A toy cat senses a stroking hand by capacitance, through about 9 to 10 mm of foam and fur. Two electrodes lie on the outside of its plastic core, one on the crown and one on the back. 100,000 a year.

- Site: the smaller of the two flats measures 26.7 x 16.7 mm.
- The core's wall is 1.5 mm thick. A slot, 1.2 x 5 mm, goes through it, centred 12.3 mm from the flat's middle along its length and 4 mm to one side.
- A thin insulated lead is soldered on inside the core, at least 3 mm below the wall's inner face, so that the heat spares the plastic.
- Foam is glued over the site, so nothing may stand up from it.
- No screws or clips; it must stay on for the toy's life.

The signal grows with area, so the pad nearly fills the smaller flat: 24 x 15 mm with 1 mm corners. Through 9 mm a palm adds about 8.85 pF/m x 360 mm² / 9 mm = 0.35 pF. That is little, but the flat has hardly any room left.

Copper foil, 0.1 mm thick with adhesive on its back, needs no fastener, lies flat under the foam and takes solder.

The connection is part of the same blank. A tab, 4 mm wide, is folded down on a 0.3 mm radius and passes through the slot with 0.5 mm to spare at each side. It reaches 7 mm down. A 1 mm hole, 5 mm below the pad, takes the lead's bare end; that is 3.5 mm inside the wall.

Blank and hole are die cut from strip and the tab is folded afterwards. The same piece serves both sites, so one tool makes all 100,000.

CAD program (build123d, mm):

```python
"""Touch pad."""

from build123d import *

PAD_SIZE, PAD_T = (24, 15), 0.1
TAB_SIZE, TAB_Y, TAB_BEND, TAB_HOLE, TAB_HOLE_Z = (4, 7), -4, 0.3, 1, -5  # each pad's solder tab goes in through a slot of the shell


def make_sheet(size, thickness, corner=0):
    with BuildPart() as sheet:
        with BuildSketch():
            RectangleRounded(*size, corner) if corner else Rectangle(*size)
        extrude(amount=thickness)
    return sheet.part


edge = PAD_SIZE[0] / 2
with BuildPart() as pad:
    add(make_sheet(PAD_SIZE, PAD_T, 1))
    with BuildSketch(Plane.XZ.offset(-TAB_Y)):
        with Locations((edge, -TAB_BEND)):
            Circle(TAB_BEND + PAD_T)
            Circle(TAB_BEND, mode=Mode.SUBTRACT)
            Rectangle(1, 1, align=Align.MIN, mode=Mode.INTERSECT)
        with Locations((edge + TAB_BEND, -TAB_BEND)):
            Rectangle(PAD_T, TAB_SIZE[1] - TAB_BEND, align=(Align.MIN, Align.MAX))
    extrude(amount=TAB_SIZE[0] / 2, both=True)
    with Locations(Pos(edge, TAB_Y, TAB_HOLE_Z) * Rot(0, 90, 0)):
        Cylinder(TAB_HOLE / 2, 2, mode=Mode.SUBTRACT)

result = pad.part
```
